A free-running roller keeps a cleaning robot in line along the lower edge of a solar table. It needs a tread that is kind to the modules' anodised frames.

- Hub: Ø105, 40 mm wide, aluminium. The tread must not creep on it.
- The roller's axis is upright and can be set 54 to 74 mm from the frame's edge.
- Frames are 30 to 40 mm deep. The roller's upper face is 10 mm below the glass.
- It rolls over gaps of up to 50 mm between modules, at 12 to 15 m/min.
- Side load: up to 200 N when the robot runs skewed.
- Full sun, ozone, dust, -20 to +60 °C.
- One per robot, 200 a year.

Sun and ozone crack natural rubber, so the tread is EPDM. It is pressed and cured directly on the hub, and the bond keeps it from creeping under a side load that comes and goes.

It is 10 mm thick, which makes the roller Ø125. The axis then sits 62.5 mm from the frame, with room to adjust both ways, and there is enough rubber to soften the knock at each gap: at 50 mm the roller dips in by about 5 mm.

The tread covers the hub's full 40 mm. From 10 mm below the glass that puts 20 to 30 mm of it on the frame, whichever depth is fitted. The outer edges have a 2 mm radius. The section is a plain ring with no pattern, so the mould stays simple.

CAD program (CadQuery, mm):

```python
"""Guide tyre."""

import cadquery as cq

WHEEL_D = 125
HUB_D = 105
TYRE_EDGE = 2
GUIDE_W = 40

width = GUIDE_W

result = (
    cq.Workplane("XY")
    .workplane(offset=-width / 2)
    .circle(WHEEL_D / 2)
    .extrude(width)
    .faces("<Z or >Z")
    .edges()
    .fillet(TYRE_EDGE)
    .cut(cq.Workplane("XY").circle(HUB_D / 2).extrude(width, both=True))
)
```
